Design the holder for two position switches beside an air slide. Datum: the middle of its underside; x along the stroke, y toward the body, z up.

- Switches: 22.5 mm long, 5.2 mm wide and 4.2 mm high, with a 3.6 mm wide neck on top to 5.4 mm. They work at x ±25, must slide several millimetres for setting, and go in and out without removing the holder. A set screw in each presses on the floor to lock it.
- A magnet passes below along y 0, its bar's top at z -1. The field must get through.
- Two blocks behind, faces at y 4.25, have M3 threads at x ±61, z 3.5.
- Leads leave outward.
- Load: the tug of a lead. Factory air, -10 to 60 °C.
- 1,200 a year.

A constant slot over its whole length makes this a natural extrusion. Aluminium 6063-T6 lets the magnet's field pass, and anodising protects it.

The section is 8.5 × 7 mm with 1.5 mm walls and floor. Its groove is 5.5 mm wide, and two lips leave a 3.9 mm gap for the switch's neck. When the set screw pushes on the floor, the switch jams up against the lips.

Lips all along would force the switches in from the ends, where the fixing screws are. I mill them away beyond the middle 52 mm. A switch drops in there, slides inward until the lips hold it, and still has room to move for setting.

The rail is 130 mm long. Over the last 8 mm at each end only the back wall remains, as an ear with a 3.4 mm hole. The screw head sits in front of it, and the lead passes above.

CAD program (FreeCAD, mm):

```python
"""Switch rail. The origin is the middle of the underside."""

import FreeCAD as App
import Part
from FreeCAD import Vector

SCREW_CLEAR = 3.4
RAIL_L, RAIL_W, RAIL_H, RAIL_WALL = 130, 8.5, 7, 1.5
RAIL_NOTCH_L = 8
RAIL_SCREW_X = 61
LIP_L, LIP_W, LIP_H = 52, 0.8, 1
GROOVE_W = RAIL_W - 2 * RAIL_WALL
GROOVE_H = RAIL_H - RAIL_WALL - LIP_H
SIDES = (-1, 1)


def rail_section():
    """The extrusion's outline, across and up: a channel with two lips."""
    wall = RAIL_W / 2
    groove = GROOVE_W / 2
    lip = groove - LIP_W
    lip_z = RAIL_WALL + GROOVE_H
    points = [
        (-wall, 0), (wall, 0), (wall, RAIL_H), (lip, RAIL_H),
        (lip, lip_z), (groove, lip_z), (groove, RAIL_WALL),
        (-groove, RAIL_WALL), (-groove, lip_z), (-lip, lip_z),
        (-lip, RAIL_H), (-wall, RAIL_H), (-wall, 0),
    ]
    return Part.Face(Part.makePolygon([Vector(0, y, z) for y, z in points]))


rail = rail_section().extrude(Vector(RAIL_L, 0, 0))
rail.translate(Vector(-RAIL_L / 2, 0, 0))

cuts = []
for s in SIDES:
    # outside the lips the switches drop in
    r = GROOVE_W / 2
    z = RAIL_H - LIP_H
    x = s * (LIP_L / 2 + r)
    start, end = Vector(x, r, z), Vector(x, -r, z)
    arc = Part.Arc(start, Vector(s * LIP_L / 2, 0, z), end).toShape()
    sides = Part.makePolygon([end, Vector(s * RAIL_L, -r, z), Vector(s * RAIL_L, r, z), start])
    slot = Part.Face(Part.Wire([arc] + sides.Edges))
    cuts.append(slot.extrude(Vector(0, 0, LIP_H)))

    # the back wall runs on as an ear at each end
    notch_x = s * (RAIL_L - RAIL_NOTCH_L) / 2 - RAIL_NOTCH_L / 2
    cuts.append(Part.makeBox(RAIL_NOTCH_L, RAIL_W - RAIL_WALL, RAIL_H,
                             Vector(notch_x, -RAIL_W / 2, 0)))
    cuts.append(Part.makeCylinder(SCREW_CLEAR / 2, RAIL_WALL,
                                  Vector(s * RAIL_SCREW_X, GROOVE_W / 2, RAIL_H / 2),
                                  Vector(0, 1, 0)))

for tool in cuts:
    rail = rail.cut(tool)

result = rail.removeSplitter()
Part.show(result)
```
